A driverless pallet truck's fork frame rises 120 mm inside its housing, with 15 mm between the frame's flat side and the housing wall. This part fills that space on one side, takes side pushes of up to 2,300 N at any lift, and must never let a gap open for a finger. Heights are from the floor with the forks down. Beside the part the frame's face starts 46 mm up and continues past 400 mm. The wall runs from 30 to 698 mm, with two 9 mm holes at 82 and 124 mm on one vertical line. A moving shaft end passes 24.5 mm from that line, on the fork side. Packing of 1 to 5 mm, normally 3 mm, goes behind the part to set a 2 mm running gap. The truck works in dry halls, and 400 parts are needed a year.

The space fixes the thickness: 15 mm less the 2 mm gap and 3 mm of packing leaves 10 mm. That is also enough for M8 threads, so screws come in from outside the wall and nothing stands out of the sliding face.

The pad is a plain bar, 35 mm wide and 240 mm high, from 40 to 280 mm above the floor. At full lift the frame's lower edge is at 166 mm, so about 114 mm of pad is still covered and no gap opens. Half the width is 17.5 mm, which leaves 7 mm to the passing shaft end.

The push presses the pad flat against the wall, so stress is low and S235 will do. It is laser cut, tapped, tumbled to take off the sharp edges, and zinc plated, since paint would rub off where the frame touches.

CAD program (FreeCAD, mm):

```python
"""Guide pad. Takes the load frame's side blows at any lift, and passes them to the wall behind it. The frame side never leaves it, so no gap opens for a finger."""

import FreeCAD as App
import Part
from FreeCAD import Vector

SIDES = (-1, 1)

PAD_SCREW_Z, PAD_PITCH = 103, 42
PAD_SCREWS = [PAD_SCREW_Z + s * PAD_PITCH / 2 for s in SIDES]
PAD_T, PAD_W, PAD_Z = 10, 35, (40, 280)  # the frame side still covers 115 of the pad at full lift


def pad(hole):
    """About the middle between the pad's two screws, 103 above the floor. y points up, and z from the wall to the frame."""
    plate = Part.makeBox(PAD_W, PAD_Z[1] - PAD_Z[0], PAD_T, Vector(-PAD_W / 2, PAD_Z[0] - PAD_SCREW_Z, 0))
    holes = [Part.makeCylinder(hole / 2, PAD_T + 2, Vector(0, z - PAD_SCREW_Z, -1)) for z in PAD_SCREWS]
    return plate.cut(holes)


result = pad(8)
Part.show(result)
```
